This lid closes on an optical fibre and holds it while a splicer feeds it and pulls it with 2.25 N. Datum: fibre axis; x towards the splice, y back, z up. The base's top is at z 0, its front face at y -9.9 and its back face at y 8.9.

- Hinge: 2 mm steel pin along x at y 10.8, z 1.7, between lugs whose inner faces are at x ±6. It must open past 90° and stop by itself.
- Fibre on the axis: 0.25 mm coating at x 15 to 20.5, 0.9 buffer at x 11 to 15, then 3 mm cord, which stands 1.5 mm above the base.
- Glued-in pads: rubber 5 x 3 x 1 mm for the coating, foam 12 x 3 x 3 mm for buffer and cord. Undersides at z 0 when shut.
- Base magnet 6 x 2 mm at (2.5, -6), top at z 0; an equal one goes in the lid.
- Stay below z 6 when shut. Opened with a fingertip.
- 3,000 a year.

The grip on the coating is at the far end of a long nose, so the lid must not rock on its pin. With 0.2 mm of play over the 11.8 mm eye, the nose could lift 0.35 mm, more than the coating is thick. I ream the hole to 2.03 mm, which leaves about 0.05 mm there.

The lid is a zinc die casting, 3 mm thick and stiff enough to press evenly. A channel 3.4 mm wide runs along the fibre. It is shallow over the coating, where the rubber sits, and 2.5 mm deep behind, so that the foam reaches down to the base; a low ridge on top restores the metal above the deep part.

The magnet lies in a pocket 16.8 mm from the pin, while the fibre is at 10.8 mm, so the fibre side feels 1.6 times the magnet's pull. A tab at the front takes the fingertip. A tail behind the pin meets the base and stops the lid at 104°.

The model, in CadQuery:

```python
"""Left holder lid."""

import cadquery as cq

LID_PIN = (10.8, 1.7)
LID_MAGNET = (2.5, -6)
LID_BORE = 2.03  # reamed, so that the lid can't cock on its pin and lift its nose off the fibre
NOSE = -20.5
BUFFER_STEP = -15
LID_X = 11
CHANNEL_Y = 1.7

FIBRE_PAD = (5, 3, 1)
CORD_PAD = (12, 3, 3)
side = -1

y, z = LID_PIN

plate = (
    cq.Workplane("XY", origin=(0, 0, 0.5))
    .polyline([(-LID_X, -10), (-4, -10), (-3, -12.5), (3, -12.5), (4, -10), (LID_X, -10), (LID_X, 7.5), (-LID_X, 7.5)])
    .close()
    .extrude(3)
    .edges("|Z")
    .fillet(1)
)
nose = (
    cq.Workplane("XY", origin=(side * -10, 0, 0.5))
    .box(side * (NOSE + 10), 6.6, 3, centered=(False, True, False))
    .edges("|Z")
    .fillet(1)
)
rib = cq.Workplane("XY", origin=(side * LID_X, 0, 3.5)).box(
    side * (BUFFER_STEP - 1.5 - LID_X), 6.6, CORD_PAD[2] + 1.6 - 3.5, centered=(False, True, False)
)

# its tail is the open stop
tail = cq.Workplane("YZ", origin=(0, 7, 0.5)).rect(y + 3.1 - 7, 3, centered=False).extrude(5.9, both=True)
barrel = cq.Workplane("YZ", origin=(0, y, z)).circle(4.4 / 2).extrude(5.9, both=True)

fibre_channel = cq.Workplane("XY", origin=(side * BUFFER_STEP, 0, 0)).box(
    side * (NOSE - BUFFER_STEP), 2 * CHANNEL_Y, FIBRE_PAD[2], centered=(False, True, False)
)
cord_channel = cq.Workplane("XY", origin=(side * LID_X, 0, 0)).box(
    side * (BUFFER_STEP - LID_X), 2 * CHANNEL_Y, CORD_PAD[2], centered=(False, True, False)
)
magnet = cq.Workplane("XY").center(*LID_MAGNET).circle(6.05 / 2).extrude(2.4)
bore = cq.Workplane("YZ", origin=(0, y, z)).circle(LID_BORE / 2).extrude(10, both=True)

result = (
    plate.union(nose)
    .union(rib)
    .union(tail)
    .union(barrel)
    .cut(fibre_channel)
    .cut(cord_channel)
    .cut(magnet)
    .cut(bore)
)
```
